- Covers the encoder board on the rear of a robot's roll motor, where people knock against it.
- Datum: the motor's end face, eight-sided, 58 mm across flats, with four M3 threads 24.4 mm from the axis at 45°.
- A gasket lifts the cap by 0.8 mm.
- Screws: four M3 x 25, put in with thread locker.
- Board: 36 mm across, its top at 6.6 mm. Its cable needs another 15 mm above it to bend.
- Cable exit: a slide-in grommet for a notch 14 mm wide and 15 mm high, midway between two screws. The cable is already plugged in when the cap goes on.
- Splashes and wiping down, 0 to 45 °C.
- Volume: 1,000 a year.

Knocks and wet cloths call for a tough closed shell. Polycarbonate gives that with a 2.4 mm wall (3.2 mm on the dome's slope), and at 1,000 a year a plain two-plate mould makes it in one shot, without machining or paint.

The cap has a 20 mm high skirt, 58 mm across at the rim, and a dome to 29 mm. That leaves about 21 mm above the middle of the board for the cable, and the 15 mm that it needs out to 16 mm from the axis. At the board's edge, under the ledge, there is only 12 mm, so the cable has to bend inside the dome. The skirt leans in by 0.7 mm over its height so that it leaves the mould.

The dome is narrower than the skirt, and the ledge between them carries the screw heads. Under each screw a 6 mm post runs down to the rim, so tightening presses on the gasket and doesn't bend the ledge. Liquid thread locker makes stressed polycarbonate crack, so these four screws go in dry, with a nylon locking patch on their last 4 mm, which enter the motor.

The cable notch is open at the rim. The grommet slides in with its cable, and nothing has to be unplugged. A knock can start a crack at a sharp corner, so the notch's two upper corners have a 1 mm radius. The grommet is rubber, and its square corners give by the 0.4 mm that the radius takes from them.

The part in CadQuery (millimetres):

```python
"""Small encoder cap. Its rim lies on z = 0, which is 0.8 mm above the motor's end face, and its dome points to +Z."""

import math
import cadquery as cq

DRAFT = 2
CLEAR = {2.5: 2.7, 3: 3.4, 4: 4.5, 5: 5.5, 6: 6.6, 8: 9, 10: 11, 16: 18}
MOTOR_FRAME = 60
MOTOR_CAP = 29


def boss(diameter, height):
    """A drafted round boss whose face lies on z = 0 and looks down."""
    return cq.Solid.makeCone(diameter / 2, diameter / 2 + height * math.tan(math.radians(DRAFT)), height)


def pad(point, width, height, corner, depth, edge, taper=DRAFT):
    """A drafted pad with round corners whose upper face lies at the point."""
    grow = depth * math.tan(math.radians(taper))
    outline = cq.Sketch().rect(width + 2 * grow, height + 2 * grow).vertices().fillet(corner + grow)
    return (
        cq.Workplane("XY")
        .placeSketch(outline)
        .extrude(depth, taper=taper)
        .faces(">Z")
        .edges()
        .fillet(edge)
        .translate((point[0], point[1], point[2] - depth))
    )


CAP_WALL = 2.4
CAP_SKIRT = 20
CAP_NOTCH = (14, 15)
ACROSS = MOTOR_FRAME - 2  # width of the motor's eight-sided case


def at_cap_holes(solid):
    """A copy of the solid at each of the cap's four screws."""
    return (
        cq.Workplane("XY")
        .polarArray(ACROSS / 2 - 4.6, 45, 360, 4)
        .eachpoint(lambda loc: solid.moved(loc), True)
    )


def cap_form(inset):
    """A skirt and a dome, taken in all round by the inset."""
    rim, dome = ACROSS / 2, ACROSS / 2 - 9
    skirt, top = CAP_SKIRT - inset, MOTOR_CAP - inset
    return (
        cq.Workplane("XZ")
        .polyline([
            (0, 0),
            (rim - inset, 0),
            (rim - inset - 0.7, skirt),
            (dome - inset, skirt),
            (dome - 0.5 * (top - skirt) - inset, top),
            (0, top),
        ])
        .close()
        .revolve(360, (0, 0, 0), (0, 1, 0))
        .faces(">Z")
        .edges()
        .fillet(dome / 3 - inset)
        .edges("%CIRCLE")
        .filter(lambda e: abs(e.Center().z - skirt) < 0.1)
        .fillet(0.8)
    )


rim = ACROSS / 2
cavity = cap_form(CAP_WALL).cut(at_cap_holes(boss(6, CAP_SKIRT - CAP_WALL)))
screw_hole = cq.Solid.makeCone(CLEAR[3] / 2 + 0.25, CLEAR[3] / 2, CAP_SKIRT)
# the edge rounds the notch's upper corners, where a knock could start a crack
notch = pad((rim, 0, CAP_NOTCH[1]), 14, CAP_NOTCH[0], 2, CAP_NOTCH[1], edge=1)

result = cap_form(0).cut(cavity).cut(at_cap_holes(screw_hole)).cut(notch)
```
